A belly box holds two battery packs, which slide in from the rear. We need the door, 60 a year. It is opened by hand outdoors, swings down through 180 degrees, and holds the packs forward in flight.

Datum: middle of the lower edge of the box's rear face; x across, y aft, z up. The box is 168 mm wide outside; its walls are 1.6 mm thick, which leaves an opening 164.8 mm wide, with a ceiling at z = 69. The hinge axis lies at y = 3, z = -3.8. The box has hinge eyes from x = 60 to 68 on each side, and 3 mm pins, pushed in from outside once the door is in place, reach inward to x = 48.

The packs' rear faces must be held at y = -26.2. They are free of leads and pull loops round x = ±30.5, z = 51. Each pack pushes back with up to 18 N.

A bought quarter-turn latch with an M12 body goes at x = 13, z = 52. Its cam sits 9 mm under the face that its head rests on, and must catch at y = -7.2.

Door, hinge and pack stops come out as one piece in sintered PA12, with nothing to assemble but the latch and the two hinge pins.

The latch sets the skin. With 9 mm from head to cam and the catch at y = -7.2, the head must rest at y = 1.8, so the panel is 1.8 mm thick. A rim 2 mm wide, 3 at the bottom, stands out to y = 6 and stiffens it. The door is 168 x 68.5 mm, which leaves 0.5 mm under the ceiling.

Two bumpers, 16 mm square, reach 26.2 mm inward to the clear spots on the packs. They are hollow from outside, with 1.2 mm sides and a 1.8 mm end, because 18 N each doesn't call for a solid block.

Two knuckles, 7 mm across and 10 mm wide, stand 0.4 mm inside the box's eyes. Their 3.4 mm bores turn freely on the 3 mm pins, with room for the print's scatter.

The part in OpenSCAD (millimetres):

```openscad
// Battery door, drawn where it sits on the drone: the brief's datum is at x = 0, y = 144, z = -95 here.

$fn = 96;
eps = 0.01;

BOX_W = 168;
BOX_REAR = 144;
BOX_LOW = -95;
BOX_EDGE = 4;
PACK = [75, 190, 63];
BAY_FRONT = -76;
LINER_T = 5;
PAD_SQUEEZE = 1.2;
PACK_REAR = BAY_FRONT + LINER_T - PAD_SQUEEZE + PACK[1];
DOOR_T = 6;
DOOR_SKIN = 1.8;
HINGE_R = 3.5;
HINGE_X = [60, 68];
HINGE_PIN = [3, 20];
BUMPER = [16, 16];
BUMPER_X = 30.5;
BUMPER_Z = -44;
LATCH_X = 13;
LATCH_Z = -43;
PANEL_D = 12;
PLATE_T = 2;
PLATE_Z = 24;
PLATE_TOP = PLATE_Z + PLATE_T;

HINGE_Y = BOX_REAR + DOOR_T / 2;
HINGE_Z = BOX_LOW - HINGE_R - 0.3;

height = -PLATE_TOP - BOX_LOW - 0.5;
middle = (BOX_LOW - PLATE_TOP - 0.5) / 2;
width = 10;
knuckle_x = HINGE_X[0] - 0.4 - width / 2;

// A rounded rectangle in x and z, centred on x, z and running from y0 to y1.
module slab(x, z, size, r, y0, y1) {
    translate([x, y1, z])
        rotate([90, 0, 0])
            linear_extrude(y1 - y0)
                offset(r)
                    square([size[0] - 2 * r, size[1] - 2 * r], center = true);
}

module knuckle_rod(d, length) {
    translate([0, HINGE_Y, HINGE_Z])
        rotate([0, 90, 0])
            cylinder(d = d, h = length, center = true);
}

module door() {
    difference() {
        union() {
            difference() {
                slab(0, middle, [BOX_W, height], BOX_EDGE, BOX_REAR, BOX_REAR + DOOR_T);
                slab(0, middle + 0.5, [BOX_W - 4, height - 5], 3,
                     BOX_REAR + DOOR_SKIN, BOX_REAR + DOOR_T + eps);
            }
            for (s = [-1, 1]) {
                slab(s * BUMPER_X, BUMPER_Z, BUMPER, 3, PACK_REAR, BOX_REAR + DOOR_SKIN / 2);
                translate([s * knuckle_x - width / 2, BOX_REAR, HINGE_Z])
                    cube([width, DOOR_T, BOX_LOW + 1 - HINGE_Z]);
                translate([s * knuckle_x, 0, 0])
                    knuckle_rod(2 * HINGE_R, width);
            }
        }
        for (s = [-1, 1]) {
            slab(s * BUMPER_X, BUMPER_Z, [BUMPER[0] - 2.4, BUMPER[1] - 2.4], 1.8,
                 PACK_REAR + DOOR_SKIN, BOX_REAR + DOOR_SKIN + eps);
            translate([s * knuckle_x, 0, 0])
                knuckle_rod(HINGE_PIN[0] + 0.4, width + 2 * eps);
        }
        translate([LATCH_X, BOX_REAR + DOOR_SKIN + eps, LATCH_Z])
            rotate([90, 0, 0])
                cylinder(d = PANEL_D + 0.3, h = DOOR_SKIN + 2 * eps);
    }
}

door();
```
